A rubber track is tightened by pushing its idler's axle along slots in the two side plates. On each plate a hex-headed M10 x 100 screw does the pushing. Please design the abutment that this screw turns in.

Datum is the plate's outer face. The screw runs parallel to it and bears on a slide block that stands 20 mm off the plate and is 30 mm wide. A lock nut, 16 mm across flats, sits against the abutment, and a 16 mm socket of up to 24 mm outside diameter must turn on the screw's head without touching the plate. On the outboard side a cover lies 35 mm above the plate.

The belt pulls with 2.9 kN at peak. If both its runs carry that, the axle sees 5.8 kN, half of it on each screw. The place is muddy and wet. There are eight on a robot, 480 a year.

A block sawn from S235 flat bar, 20 x 36 x 25 mm, drilled and tapped M10 right through its 20 mm length, does the whole job. It is welded to the side plate and painted with it.

The thread's axis lies 14 mm above the plate. That clears the 12 mm radius of the socket and still meets the 20 mm slide block. Above the thread 6 mm of steel remain, and the top, at 25 mm, stays 10 mm under the cover.

Twenty millimetres of thread is twice the screw's diameter, so the thread is not the weak point. The screw's 2.9 kN at 14 mm tips the block with 41 N m; over a foot 20 long and 36 wide that is 41,000 / 2,400 = 17 MPa. The 36 mm width also gives the lock nut a full seat.

CAD program (CadQuery, mm):

```python
"""Jack block."""

import cadquery as cq

JACK_BLOCK = (20, 36, 25)
JACK_RISE = 14

result = (
    cq.Workplane("XY")
    .box(*JACK_BLOCK, centered=(True, True, False))
    .cut(
        cq.Workplane("YZ", origin=(-JACK_BLOCK[0] / 2, 0, JACK_RISE))
        .circle(10 / 2)
        .extrude(JACK_BLOCK[0])
    )
)
```
